Each of a greenhouse robot's two mast cameras sits on a floor under a sheet hood, and the second housing is the mirror image of the first; ten floors a year. From the mast's axis, x along the view and y across it: the mast's bracket below spans x ±48 and y −28 to 52, with M5 threads at (−38, 38), (38, 38) and (0, −10). The camera and its mount, 0.4 kg, are held from below by M4 screws at (55, 0) and (69, 0). The hood, about 0.7 kg, stands on flanges with M3 threads at x −114.5 and 85.5, y −105 and 57. A camera lead with a 14 mm grommet has to leave downward beside the mast, and damp air must get out through a 30 mm vent plug.

A flat plate does all this, so I laser-cut it from 3 mm 5052 aluminium and powder coat it. It measures 256 × 191 mm, enough to close the hood from below and carry its flanges.

The main choice is to keep every hole plain, with no countersink or thread. The plate has no top or bottom then, and turned over it serves the mirrored housing. One drawing covers all ten.

The bracket decides where openings can go. The lead's hole is at (63, 37), in front of the bracket and beside the camera. The vent is at (−62, −78), in the wide part of the hood and clear of the bracket. The camera's screws lie just in front of the bracket too, so a driver reaches their heads from below.

The plate overhangs the bracket by 90 mm on one side, where it carries only part of the light hood; 3 mm is stiff enough for that.

The part in CadQuery (millimetres):

```python
"""Camera floor."""

import cadquery as cq


def grid(xs, ys):
    return [(x, y) for x in xs for y in ys]


def both(v):
    return -v, v


CLEARANCE = {2.5: 2.9, 3: 3.4, 4: 4.5, 5: 5.5, 6: 6.6, 8: 9, 16: 16.5}
HEAD_HOLES = [(-38, 38), (38, 38), (0, -10)]
FLOOR_T = 3
FLOOR_XS = (-136, 120)
FLOOR_YS = (-118, 73)
HOOD_XS = (-138, 109)
HOOD_HOLES = grid(both(100), (-105, 57))
HOOD_MID = sum(HOOD_XS) / 2
CAMERA_X = 75
CAMERA_HOLES = grid((-20, -6), (0,))
CAMERA_LEAD, LEAD_GROMMET, VENT_PLUG_AT, VENT_PLUG_D = (CAMERA_X - 12, 37), 14, (-62, -78), 30


def shifted(points, x, y):
    return [(x + u, y + v) for u, v in points]


floor = (
    cq.Workplane("XY")
    .box(FLOOR_XS[1] - FLOOR_XS[0], FLOOR_YS[1] - FLOOR_YS[0], FLOOR_T, centered=False)
    .translate((FLOOR_XS[0], FLOOR_YS[0], 0))
    .edges("|Z")
    .fillet(3)
    .faces(">Z")
    .workplane(origin=(0, 0, 0))
    .pushPoints(HEAD_HOLES)
    .hole(CLEARANCE[5])
    .pushPoints(shifted(HOOD_HOLES, HOOD_MID, 0))
    .hole(CLEARANCE[3])
    .pushPoints(shifted(CAMERA_HOLES, CAMERA_X, 0))
    .hole(CLEARANCE[4])
    .pushPoints([CAMERA_LEAD])
    .hole(LEAD_GROMMET)
    .pushPoints([VENT_PLUG_AT])
    .hole(VENT_PLUG_D)
)

result = floor
```
